A rice cutter has two arms of 2.5 mm stainless plate, one at each end of its blade. A spring pulls the left arm down, but the drive lifts the right arm. This member makes them move as one.

- Clear distance between the arms' inner faces: 247 mm, square to both.
- Its axis lies about 25 mm from the arms' pivot.
- Torque to carry from arm to arm: 4.1 N m, every cut.
- The blade is 144 mm from the pivot; its two ends should stay within 0.5 mm of each other when lifted.
- A fixed floor lies 18 mm above the axis, and the member swings 9° with the arms.
- Each arm offers a round land of 28 mm diameter for the joint. The left arm has a 3.2 mm vent hole in the middle of its land.
- Splashed with rice water and washed.
- 300 a year.

Stiffness in twist decides this part, so it is a round tube. At 20 x 2 mm its polar moment is π/32 x (20⁴ - 16⁴) = 9,270 mm⁴. Under 4,140 N mm it twists 4,140 x 247/(77,000 x 9,270) = 0.0014 rad, or 0.2 mm at the blade. A 12 x 1 mm tube would give 1.8 mm and miss the limit. The stress is under 5 MPa, so fatigue isn't a concern.

The material is stainless 304, which welds to the arms and stands washing. The tube is sawn square to 247 mm and has no other features. Its ends butt against the arms, and the 28 mm lands leave 4 mm all round for a fillet weld. The left arm's vent lets hot air out of the tube, which could otherwise blow through the last of the weld. The vent is welded shut last, and that closes the tube against rice water. Its top stays 8 mm below the floor.

CAD program (CadQuery, mm):

```python
"""Cross tube."""

import cadquery as cq

ARM_X = 123.5
TUBE_D = 20
TUBE_WALL = 2

bore = TUBE_D - 2 * TUBE_WALL

# takes the spring's torque to the right arm, and the lift to the left one
tube = (
    cq.Workplane("XY")
    .workplane(offset=-ARM_X)
    .circle(TUBE_D / 2)
    .circle(bore / 2)
    .extrude(2 * ARM_X)
)

result = tube
```
